Wind must not lift a cleaning robot off its solar row, so a catch at each end reaches under the module frame; that makes 2,000 a year, outdoors and often knocked. With x from its middle, y from the frame's side (positive under the module) and z from the frame's top, it mounts on a plate whose outer face is at y −30 and whose lower edge is at z 14, with M5 threads at (±35, 23); the frame is 35 mm deep, may shift 27 mm either way in y as the robot travels, but not when it is parked; then a storm bears down on the catch with 600 N, taken at the frame's side. A parking lock sits on the outer face with M4 screws at x ±19.5, z −16 and −36, and passes 400 N along x, while a dock's fork, 7 mm wide, takes the upright part.

A single bend in 3 mm stainless 304 gives an upright and a foot, with no coating to be knocked off. It is laser-cut, folded, tapped and tumbled.

The foot's top lies 19 mm under the frame, so it runs free. It reaches to y 42: if the frame shifts 27 mm away, 15 mm still lie beneath it. The upright stands 30 mm off the frame, which leaves 3 mm when it shifts the other way.

The width is set by the lift. 600 N at 31.5 mm from the upright is 18.9 N m; across 100 mm of width less the two screw holes this gives about 140 MPa, against a yield of some 210.

At 3 mm the upright has 2 mm of play each side in the dock's fork. The foot narrows towards its tip and has rounded corners. The lock's four M4 threads are cut straight into the sheet.

CAD program (CadQuery, mm):

```python
"""Hook. Reaches under the module frame, so that wind cannot lift the robot off, and carries the parking lock."""

import cadquery as cq

PLATE_IN, PLATE_T = -24, 6
SHEET_T = 3
HOOK_BOLT_X = 35
BACK_BOLT_Z = 23
HOOK_W, HOOK_TOP, HOOK_Z, HOOK_TIP = 100, 31, -57, 42  # clear of the frame, and still under it, over the frame's whole shift of 27 either way
LOCK_SCREWS = [(x, z) for x in (-19.5, 19.5) for z in (-16, -36)]
PLATE_OUT = PLATE_IN - PLATE_T
CLEAR = {3: 3.4, 4: 4.5, 5: 5.5, 6: 6.6, 8: 8.4}

HOOK_SCREWS = [(side * HOOK_BOLT_X, BACK_BOLT_Z) for side in (1, -1)]

t, x = SHEET_T, HOOK_W / 2
y = PLATE_OUT - t  # outer face of the back

back = (
    cq.Workplane("XY", origin=(0, y, HOOK_Z))
    .box(HOOK_W, t, HOOK_TOP - HOOK_Z, centered=(True, False, False))
    .edges("|Y").edges(">Z").fillet(5)
)

lip = (
    cq.Workplane("XY", origin=(0, 0, HOOK_Z))
    .polyline([(-x, y), (x, y), (x, 0), (x - 20, HOOK_TIP), (20 - x, HOOK_TIP), (-x, 0)])
    .close()
    .extrude(t)
    .edges("|Z").edges(cq.selectors.BoxSelector((-x - 1, -1, HOOK_Z - 1), (x + 1, HOOK_TIP + 1, HOOK_Z + t + 1)))
    .fillet(15)
)

# A square bend of inside radius t joins the back and the lip
hook = back.union(lip)
hook = hook.edges("|X").edges(cq.selectors.NearestToPointSelector((0, PLATE_OUT, HOOK_Z + t))).fillet(t)
hook = hook.edges("|X").edges(cq.selectors.NearestToPointSelector((0, y, HOOK_Z))).fillet(2 * t)

outside = cq.Workplane("XZ", origin=(0, y, 0))
hook = hook.copyWorkplane(outside).pushPoints(HOOK_SCREWS).hole(CLEAR[5])
hook = hook.copyWorkplane(outside).pushPoints(LOCK_SCREWS).hole(4)

result = hook
```
